- Upright shaft that swings one door of a delivery robot through 110°. Two per robot, 6,000 a year. Datum: the floor of its lower bearing, z up, mm.
- Lower bearing: plastic cup, bore 12, z 0 to 6. It also carries the weight.
- Motor: a 6 mm shaft with a flat 2.5 from its axis stands up through the cup to z = 9. It may pass torque only.
- Upper bearing: flanged bush, bore 6, z 303 to 307. A loose spacer, bore 6.2 and 8 long, runs under it with 1 of end play, held by a DIN 6799 clip of size 5.
- Door arm: hub from z 56 to 206, gripped by slip rings for a 12 mm shaft, which slip at 2.4 N m. A 4 mm cross pin stops it at each end.
- The shaft must lift off its motor with the roof in place.
- Wiped with disinfectant.

Twelve millimetres is given by the slip rings, and it leaves a wall of 2.9 round a socket for the motor. I turn the shaft from bright 303 stainless bar, which cuts well and stands the disinfectant. At the weakest section under torque, through the lower cross hole, 2.4 N m gives only about 2400/(π × 12³/16 - 4 × 12²/6) = 10 MPa.

The socket is D-shaped, 6.04 across and 10 deep. The motor's shaft enters by 9, so it never touches the socket's floor and carries no weight. The foot is eased to 11.92 to turn in the cup.

The top journal is 5.96 across and 28 long, far more than bush and spacer need. That is for service: with the clip pulled, the spacer drops by 15, and the whole shaft can rise past the 9 that frees it from motor and cup.

Cross holes of 4 mm at 54 and 208.4 put the pins at the hub's ends, with 0.4 of play so that the hub can slip.

The model, in CadQuery:

```python
"""Upper door shaft."""

import math
import cadquery as cq

UPPER = 1
FLOOR_Z, ROOF_Z = (252, 593), (559, 900)  # faces of the plates under and over each cabin
CUP_FLOOR = 3
END_PLAY = 1
SHAFT_D, SHAFT_L, SHAFT_TIP = 12, ROOF_Z[UPPER] - FLOOR_Z[UPPER] - CUP_FLOOR - END_PLAY - 1, 5
MOTOR_FLAT = 2.5
JOURNAL, CUP_JOURNAL = (5.96, 28), (11.92, 8)  # the shaft's ends: diameter and length
COUPLING, COUPLING_PILOT = (6.04, 10), (5, 12)  # the D socket, whose floor clears the motor's shaft, and the hole that it is broached from: diameter and depth
THRUST_L, SHAFT_GROOVE = 8, (5, 0.75)  # spacer, and groove for DIN 6799 5: with the clip pulled, the shaft slides off its motor
CARRIER_H = 150
CARRIER_DROP = 95


def shaft_pins():
    """Along a shaft: the cross pins under and over the carrier's hub."""
    return [SHAFT_L / 2 - CARRIER_DROP + z for z in (-2, CARRIER_H + 2.4)]


def coupling_socket():
    r, flat = COUPLING[0] / 2, MOTOR_FLAT + 0.02
    half = math.sqrt(r**2 - flat**2)
    return cq.Workplane("XY").moveTo(flat, -half).lineTo(flat, half).threePointArc((-r, 0), (flat, -half)).close().extrude(COUPLING[1])


r, journal, end, bore, depth = SHAFT_D / 2, JOURNAL[0] / 2, SHAFT_L + SHAFT_TIP, COUPLING_PILOT[0] / 2, COUPLING_PILOT[1]
shoulder, root, groove = end - JOURNAL[1], SHAFT_GROOVE[0] / 2, (SHAFT_L - THRUST_L - SHAFT_GROOVE[1], SHAFT_L - THRUST_L)
foot, land, mouth = CUP_JOURNAL[0] / 2, CUP_JOURNAL[1], COUPLING[0] / 2 + 0.3

shaft = (
    cq.Workplane("XZ")
    .polyline([
        (0, depth + 0.6 * bore), (bore, depth), (bore, mouth - bore), (mouth, 0), (foot - 0.5, 0), (foot, 0.5), (foot, land), (r, land + 0.5),
        (r, shoulder - 0.5), (r - 0.5, shoulder), (journal, shoulder),
        (journal, groove[0]), (root, groove[0]), (root, groove[1]), (journal, groove[1]), (journal, end - 0.5), (journal - 0.5, end), (0, end),
    ])
    .close()
    .revolve(360, (0, 0), (0, 1))
    .cut(coupling_socket())
)
pins = cq.Workplane("YZ").pushPoints([(0, z) for z in shaft_pins()]).circle(4 / 2).extrude(7, both=True)

result = shaft.cut(pins)
```
